- Where coils of two phases pass each other outside a motor's stator, this piece keeps them apart.
- Datum: the stator's end face. Both bundles lie between 11 and 26 mm above it. They face each other along about 38 mm, across a gap of 0.65 mm in the middle and about 0.33 mm near the ends.
- The gap is curved: the outer bundle's inner side has a radius of 53.5 mm.
- On one end of the motor, connecting wires cross 1.5 mm above the bundles.
- Up to 165 V from an inverter between phases; 155 °C; lacing and a resin dip after assembly.
- Some pieces have to be slipped in under the connecting wires.
- 18 at each end, 216,000 a year.

A gap of 0.33 to 0.65 mm leaves room for one sheet of 0.3 mm. Aramid card stands the heat, soaks up the resin and bends enough to slip in under the wires. It is cut as a plain rectangle on a steel-rule die and curved to the bundle, at a radius of about 53.4 mm.

The size follows from overlap. Bare edges that just met the copper would let two phases touch round the corner, so the card stands proud on every side. It is 18.5 mm high: it starts 2 mm below the bundles and ends 1.5 mm above them, just under the connecting wires. Along the curve it measures 44.7 mm, about 3.2 mm beyond the facing length at each end.

There are no tabs or holes. The gap is wider than the card, so the bundles don't squeeze it. The bent card springs against both of them, and the lacing round the bundles keeps it there until the resin sets.

CAD program (CadQuery, mm):

```python
"""Phase separator. It stands between the end turns of two phases, and overlaps them on every side.

z = 0 is its lower edge, 9 above the stator's end face; Z is the axis of the outer bundle's curve.
"""

from math import cos, radians, sin
import cadquery as cq

PAPER_T = 0.3  # thickness of the card
COIL_SPAN = 50  # five slots
HEAD_RADII, HEAD_W, HEAD_OVERRUN = (50.2, 64.2), 4.4, 3
HEAD_NECK = 9
HEAD_TOP = 26
SEPARATOR_ARC, SEPARATOR_PROUD = 48, 1.5


def polar(r, angle):
    return r * cos(radians(angle)), r * sin(radians(angle))


def head_radius(angle):
    """A coil's end turn runs outward as it passes over its neighbours."""
    inner, outer = HEAD_RADII
    return inner + (outer - inner) * (angle + HEAD_OVERRUN) / (COIL_SPAN + 2 * HEAD_OVERRUN)


def head_point(angle):
    return cq.Vector(*polar(head_radius(angle), angle))


HEAD_PATH = cq.Edge.makeThreePointArc(*[head_point(a) for a in (-HEAD_OVERRUN, COIL_SPAN / 2, COIL_SPAN + HEAD_OVERRUN)])
SEPARATOR_H = HEAD_TOP + SEPARATOR_PROUD - HEAD_NECK
SEPARATOR_R = HEAD_PATH.radius() - (HEAD_W + PAPER_T) / 2

separator = (
    cq.Workplane("XZ")
    .moveTo(SEPARATOR_R, SEPARATOR_H / 2)
    .rect(PAPER_T, SEPARATOR_H)
    .revolve(SEPARATOR_ARC, (0, 0, 0), (0, 1, 0))
    .rotate((0, 0, 0), (0, 0, 1), -SEPARATOR_ARC / 2)
)

result = separator
```
